- Covers the battery in a toy drone's belly and carries the flight board above it.
- Origin: body centre on the belly's supports; y rearward, z up; mm.
- Supports: screw bosses at (±20.5, 13.6) and, under the front, ribs at (±13.5, -14.8), all at z 0.
- Cell: 25 x 43 x 8.5, centre y 5, underside z 1. It slides in from the rear and gets warm.
- Flight board: underside z 20, 0.8 thick, in rubber grommets of 3 bore with flanges 0.85 when squeezed, at (±11, -15) and (±16, 15).
- Stowed battery plug lies in its socket between cell and board; the socket is 8.6 wide, 11 long and 4.6 high, centred at (-3, 0); two 1.6 leads rise behind the cell.
- Door: its barb, 12.6 wide, passes forward at y 27 to 25 and rises to z 22.8 at y 24.1. Noses land at y 24.5, x ±9.2. Its 2.4 hinge pegs, at y 25, z -1.4, lie in slots open on top beside the cell's way in, and must be kept down.
- Switch at (-19, 7) and socket at (19, 7), 0.2 below z 0, pins upward, must be kept down.
- 100,000 a year.

One ABS moulding can be the cell's tunnel, the board's stand and the door's catch, provided all of it draws vertically. The core makes the tunnel, 26 mm wide with 1 mm sides and a 0.9 mm roof, 0.8 mm above the cell. A 13 mm window in each side lets heat out.

Four hollow posts carry the board. Their 3 mm spigots centre the grommets and stop the screws, so the rubber is squeezed by a set amount. The front pair stands closer together than the rear pair, so the board cannot go on back to front, though it could upside down.

At the rear the roof ends early, and two cheeks carry a catch bar with its underside at z 22. The bar's rear edge is chamfered to lead the barb in. Two pads take the door's noses, and the sides' lower edges shut its hinge pegs in their slots, with 0.2 mm to spare.

A 1.2 mm flange spreads sideways over the switch and socket, with notches for their pins. Two low ribs on the roof keep the plug in its lane.

CAD program (FreeCAD, mm):

```python
"""Battery tray. Here z 0 lies 22 above the brief's: the tray's underside, on its supports, is at z -22."""

import math
import FreeCAD as App
import Part
from FreeCAD import Vector

WALL = 0.9
RIB = 1
DRAFT = 0.6
LONG_SCREW_L = 6
CLEAR_D = 2
BOARD_SCREW_D = 1.4
BAY_HALF, BAY_FRONT, BAY_REAR = 13, -16.8, 27
TRAY_Z, TRAY_ROOF, TRAY_FLANGE = -22, -11.7, 1.2
TRAY_SCREWS = [(20.5, 13.6), (-20.5, 13.6)]
TRAY_WINDOW = (-13, 0)  # y; the cell's heat leaves through both sides
HINGE_Y = 25
DOOR_FRONT = 24.5
DOOR_RIB_X, DOOR_STOP_Z = 9.2, -9.5
CATCH_Y, CATCH_H = HINGE_Y, 3  # straight above the hinge, where the barb runs level
POWER_SOCKET = (8.6, 11, 4.6)
POWER_X, POWER_SOCKET_Y = -3, 0  # where the mated pair is stowed
SWITCH_AT = (-19, 7)
CAMERA_SOCKET_AT = (19, 7)
BOARD_T = 0.8
BOARD_Z = -2
BOARD_POSTS = [(11, -15), (-11, -15), (-16, 15), (16, 15)]  # no rectangle, so the board cannot go on back to front
BOARD_POST_D = 4.4
SPIGOT_D = 3
RING_FITTED = 0.85


def slope(angle):
    return math.tan(math.radians(angle))


def peg(at, d, root, tip, taper=DRAFT):
    """A round boss or core pin along z: d across at its tip, wider by the draft toward its root."""
    height = abs(tip - root)
    base, direction = Vector(at[0], at[1], root), Vector(0, 0, tip - root)
    if taper:
        return Part.makeCone(d / 2 + height * slope(taper), d / 2, height, base, direction)
    return Part.makeCylinder(d / 2, height, base, direction)


def outline(at, length, width, z, corner):
    """A level rectangle around at, with round corners if corner is not 0."""
    x, y = length / 2 - corner, width / 2 - corner
    centres = [Vector(at[0] + i * x, at[1] + j * y, z) for i, j in ((1, 1), (-1, 1), (-1, -1), (1, -1))]
    if not corner:
        return Part.makePolygon(centres + centres[:1])
    arcs = [Part.makeCircle(corner, c, Vector(0, 0, 1), 90 * i, 90 * i + 90) for i, c in enumerate(centres)]
    edges = []
    for i, arc in enumerate(arcs):
        before = arcs[i - 1]
        edges += [Part.makeLine(before.valueAt(before.LastParameter), arc.valueAt(arc.FirstParameter)), arc]
    return Part.Wire(edges)


def rib(at, length, width, root, tip, corner=0.0, taper=DRAFT):
    """A rib, pad or pocket along z: length by width at its tip, wider by the draft toward its root."""
    grow = abs(tip - root) * slope(taper)
    wide = outline(at, length + 2 * grow, width + 2 * grow, root, corner + grow if corner else 0)
    return Part.makeLoft([wide, outline(at, length, width, tip, corner)], True, True)


def bar(points, half):
    """A bar along x, half to each side, from the (y, z) points of its section."""
    corners = [Vector(-half, y, z) for y, z in points]
    return Part.Face(Part.makePolygon(corners + corners[:1])).extrude(Vector(2 * half, 0, 0))


BOARD_TOP = BOARD_Z + BOARD_T
POST_TOP, SPIGOT_TOP = BOARD_Z - RING_FITTED, BOARD_TOP + RING_FITTED


def tray_blank(top=TRAY_ROOF + WALL):
    """The tray's outside, up to its roof or, higher, to the top of the door's catch."""
    grow = 2 * (TRAY_ROOF + WALL - top) * slope(DRAFT)
    middle = (0, (BAY_FRONT - RIB + BAY_REAR) / 2)
    return rib(middle, 2 * (BAY_HALF + RIB) + grow, BAY_REAR - BAY_FRONT + RIB + grow, TRAY_Z, top)


roof = TRAY_ROOF + WALL

# the door's catch, on two cheeks; the battery's leads and plug pass under it
portal = bar([(CATCH_Y - 5, roof - WALL), (BAY_REAR + 1, roof - WALL), (BAY_REAR + 1, CATCH_H), (CATCH_Y, CATCH_H)], BAY_HALF + 2)
portal = portal.common(tray_blank(CATCH_H))
portal = portal.cut(rib((0, CATCH_Y - 5), 2 * BAY_HALF - 0.4, 10, CATCH_H, roof - WALL))
portal = portal.cut(rib((0, BAY_REAR), 2 * BAY_HALF - 0.2, 2 * (BAY_REAR - CATCH_Y) + 0.4, roof - WALL, 0))
# lead-in for the barb
portal = portal.cut(bar([(BAY_REAR - 1, 0), (BAY_REAR + 1, 0), (BAY_REAR + 1, 1.2)], BAY_HALF - 0.1))

tray = tray_blank()
# shuts the switch and the camera socket in their pockets
tray = tray.fuse(rib((0, 9.5), 2 * TRAY_SCREWS[0][0] + 4.4, 17, TRAY_Z, TRAY_Z + TRAY_FLANGE, 2)).removeSplitter()
for x, y in (SWITCH_AT, CAMERA_SOCKET_AT):
    # open to the side, for their pins and ready-made leads
    tray = tray.cut(rib((x + math.copysign(2.1, x), y), 6, 6.4, TRAY_Z + TRAY_FLANGE, TRAY_Z, 0.5))
for at in TRAY_SCREWS:
    tray = tray.cut(peg(at, CLEAR_D, TRAY_Z, TRAY_Z + TRAY_FLANGE, 0))
for at in BOARD_POSTS:
    tray = tray.fuse(peg(at, BOARD_POST_D, TRAY_Z if abs(at[0]) > BAY_HALF else TRAY_ROOF, POST_TOP))
    tray = tray.fuse(peg(at, SPIGOT_D, POST_TOP, SPIGOT_TOP)).removeSplitter()  # centres the grommet, and stops the screw
    tray = tray.cut(peg(at, 0.75 * BOARD_SCREW_D, SPIGOT_TOP, SPIGOT_TOP - LONG_SCREW_L - 0.6))
    tray = tray.cut(peg(at, BOARD_POST_D - 2 * WALL, TRAY_Z, SPIGOT_TOP - LONG_SCREW_L - 0.6 - WALL))
tray = tray.cut(rib((0, BAY_FRONT + 25), 2 * BAY_HALF, 50, TRAY_Z, TRAY_ROOF))  # the battery's tunnel
tray = tray.cut(rib((0, sum(TRAY_WINDOW) / 2), 4 * BAY_HALF, TRAY_WINDOW[1] - TRAY_WINDOW[0], TRAY_Z, TRAY_ROOF))
# the roof ends short of the catch, with a lead-in for the cell
tray = tray.cut(bar([(DOOR_FRONT - 2, TRAY_ROOF), (BAY_REAR + 1, TRAY_ROOF), (BAY_REAR + 1, roof + 1), (DOOR_FRONT, roof + 1), (DOOR_FRONT, roof - 0.35)], BAY_HALF))
tray = tray.fuse(portal).removeSplitter()
for x in (DOOR_RIB_X, -DOOR_RIB_X):
    tray = tray.fuse(rib((x, DOOR_FRONT - 1), 2, 2, roof, DOOR_STOP_Z, taper=0))  # the door lands on these
for side in (1, -1):
    # lane for the stowed battery plug
    x = POWER_X + side * (POWER_SOCKET[0] + WALL + 0.4) / 2
    tray = tray.fuse(rib((x, POWER_SOCKET_Y), WALL, POWER_SOCKET[1], roof, roof + 1.2))

result = tray.removeSplitter()
Part.show(result)
```
